Each motor arm of a toy drone is open below. Design the piece that closes it and stands the drone on the ground. Measure x from the arm's pivot along its centre line, z from the floor.

- Arm: underside at z 27.8. Its channel is 7.2 mm wide at x 7 and 10.4 at x 19. Two bosses end at z 28.8, at x 13.9, y ±2.5, with pilots for 1.4 mm tapping screws.
- Gear drum: centred at x 33, bore 21.8 mm, open at z 19.8. Toward the pivot its wall has a gap, at least 9.8 mm wide, from there up to z 27.8. The shaft turning in it ends at z 20.9.
- Motor: 7 mm across at x 21.4, its face at z 24. It must not slide out. Its 4.1 mm pinion and shaft reach down to z 21.1.
- Half the pieces carry a 3 mm LED pointing down at x 28.9, flange at z 14.6, behind a 15.4 x 9.1 mm lens.

In a tilted landing one leg bears the drone's whole weight, 1.1 N, and the knock on top. 800,000 a year.

Closing the arm, guarding the gear and standing on the floor all happen from below, so one ABS moulding does all three.

A 1 mm strip fills the arm's channel flush and takes the two screws. A disc 21.7 mm across and 1 mm thick closes the drum around the leg; its upper face is at z 20.8. The leg's hollow opens up through the disc, 7.3 mm wide and as far as x 36.3, so the turning shaft ends over the hollow, more than 4 mm above the leg's sloping wall.

The leg is a hollow with 1 mm walls, 9.6 mm wide at the top and drafted 1.2°, so the core draws upward. Its outward face slopes at 57° from the foot to the drum, which gives the lens a flat seat and the LED room behind it. A block inside has a 3.1 mm bore for the lamp.

A rib stands beside the pinion, 0.7 mm clear of its teeth, and ends 0.2 mm under the motor's face. If the motor creeps down, it stops there.

The model, in build123d:

```python
"""Leg cover."""

import math
from build123d import *

THIN = 1.0
LEAST_DRAFT = 0.6
PLAY = 0.1
GLUE = 0.06
CLEAR_R = 0.8
RING_R = 5
ARM, BEAM_Z, BEAM_TOP = 33, 27.8, 34
BEAM_PLAN = [(0, 4.6), (7, 4.6), (13, 5.3), (19, 6.2), (25, 6.2)]
DRUM_R = 11.9
DRUM_Z = 19.8
TOWER_X = 20.2
TOWER_R = 4.8
COVER_SCREWS = [(13.9, 2.5), (13.9, -2.5)]
FOOT_X, LEG_SLOPE, LEG_LED_X, LEG_LED_Z = 24.6, 57, 28.9, 14.6
MODULE = 0.3
PINION_TEETH = 11
WHEEL_TEETH = 66
MOTOR_X = ARM - MODULE * (PINION_TEETH + WHEEL_TEETH) / 2 - 0.06
MOTOR_Z = 24
SUB = Mode.SUBTRACT
KEEP = Mode.INTERSECT


def outline(points, r=0):
    """A closed polygon, its corners rounded by r."""
    with BuildSketch() as s:
        turning = sum(a[0] * b[1] - a[1] * b[0] for a, b in zip(points, [*points[1:], points[0]]))
        Polygon(*(points if turning > 0 else points[::-1]), align=None)
        if r:
            fillet(s.vertices(), r)
    return s.face()


def both_sides(half):
    """Points of an outline that is symmetric about x."""
    return [*half, *((x, -y) for x, y in half[::-1])]


def rect(x0, x1, y0, y1, r=0):
    return outline([(x0, y0), (x1, y0), (x1, y1), (x0, y1)], r)


def square_at(at, w, h, r=0):
    return rect(at[0] - w / 2, at[0] + w / 2, at[1] - h / 2, at[1] + h / 2, r)


def disc(r, at=(0, 0)):
    with BuildSketch() as s:
        with Locations(at):
            Circle(r)
    return s.face()


def oval(a, b, r):
    with BuildSketch() as s:
        with Locations(((a[0] + b[0]) / 2, (a[1] + b[1]) / 2)):
            SlotCenterToCenter(math.dist(a, b), 2 * r, rotation=math.degrees(math.atan2(b[1] - a[1], b[0] - a[0])))
    return s.face()


def prism(sketch, a, b, slope=0, along="z"):
    """The sketch at level a, extruded to level b and narrowing by the slope in degrees. Along y the sketch holds x and z, along x it holds y and z."""
    plane, way = {"z": (Plane.XY, 1), "y": (Plane.XZ, -1), "x": (Plane.YZ, 1)}[along]
    with BuildPart() as p:
        extrude(sketch, abs(b - a), dir=(0, 0, 1))
        if slope:
            draft(p.faces().filter_by(Plane.XY, reverse=True), Plane.XY, slope)
    solid = p.solid() if (b - a) * way > 0 else p.solid().mirror(Plane.XY)
    return solid.moved(plane.offset(a * way).location)


def pad(sketch, a, b, slope=0, along="z"):
    add(prism(sketch, a, b, slope, along))


def pocket(sketch, a, b, slope=0, along="z"):
    add(prism(sketch, a, b, slope, along), mode=SUB)


def pockets(sketches, a, b, slope=0, along="z"):
    add([prism(s, a, b, slope, along) for s in sketches], mode=SUB)


def discs(r, places):
    return [disc(r, at) for at in places]


ROTOR_AT = (ARM, 0)


def beam_plan(inward=0.0, start=0.0, end=None):
    """The arm's flaring beam from above, between two places along it."""
    with BuildSketch() as s:
        add(outline(both_sides([(x, y - inward) for x, y in BEAM_PLAN])))
        add(rect(start, end or ARM, -10, 10), mode=KEEP)
    return s.face()


def leg_body(inward):
    """The leg under the motor: a round front, and a back that slopes up to the drum."""
    run = inward / math.sin(math.radians(LEG_SLOPE))
    back = lambda z: FOOT_X - run + z / math.tan(math.radians(LEG_SLOPE))
    with BuildPart() as p:
        pad(oval((TOWER_X, 0), (ARM + 16, 0), TOWER_R - inward), BEAM_Z, inward, 1.2)
        fillet(p.faces().sort_by(Axis.Z)[0].edges(), 2 - inward)
        pocket(outline([(back(-1), -1), (back(DRUM_Z), DRUM_Z), (back(DRUM_Z), 40), (70, 40), (70, -1)]), -8, 8, along="y")
    return p.solid()


floor, rim = DRUM_Z + THIN, DRUM_R - THIN - 0.05
with BuildPart() as p:
    add(leg_body(0))
    pad(beam_plan(THIN + PLAY, RING_R + 2.1, TOWER_X - PLAY), BEAM_Z, BEAM_Z + THIN)
    pad(beam_plan(THIN + 0.2, RING_R + 0.3, RING_R + 3), BEAM_Z, BEAM_Z + THIN)
    pocket(disc(rim + 0.1, ROTOR_AT), floor, BEAM_TOP, -LEAST_DRAFT)
    pad(disc(rim, ROTOR_AT), DRUM_Z, floor)
    add(leg_body(THIN), mode=SUB)
    pocket(oval((TOWER_X, 0), (ARM, 0), TOWER_R - THIN), BEAM_Z, BEAM_TOP)
    add(prism(square_at((LEG_LED_X, 0), 4.6, 8.2), 3, LEG_LED_Z, LEAST_DRAFT) & leg_body(THIN / 2))  # seat of the lamp
    add(prism(rect(MOTOR_X - 1.9, MOTOR_X - 1.1, 2.5, TOWER_R), MOTOR_Z - 0.2, 0, -LEAST_DRAFT) & leg_body(THIN / 2))  # keeps the motor up in its sleeve
    pocket(disc(1.5 + GLUE, (LEG_LED_X, 0)), 3, LEG_LED_Z)
    pockets(discs(CLEAR_R, COVER_SCREWS), BEAM_Z, BEAM_TOP)

result = p.part
```
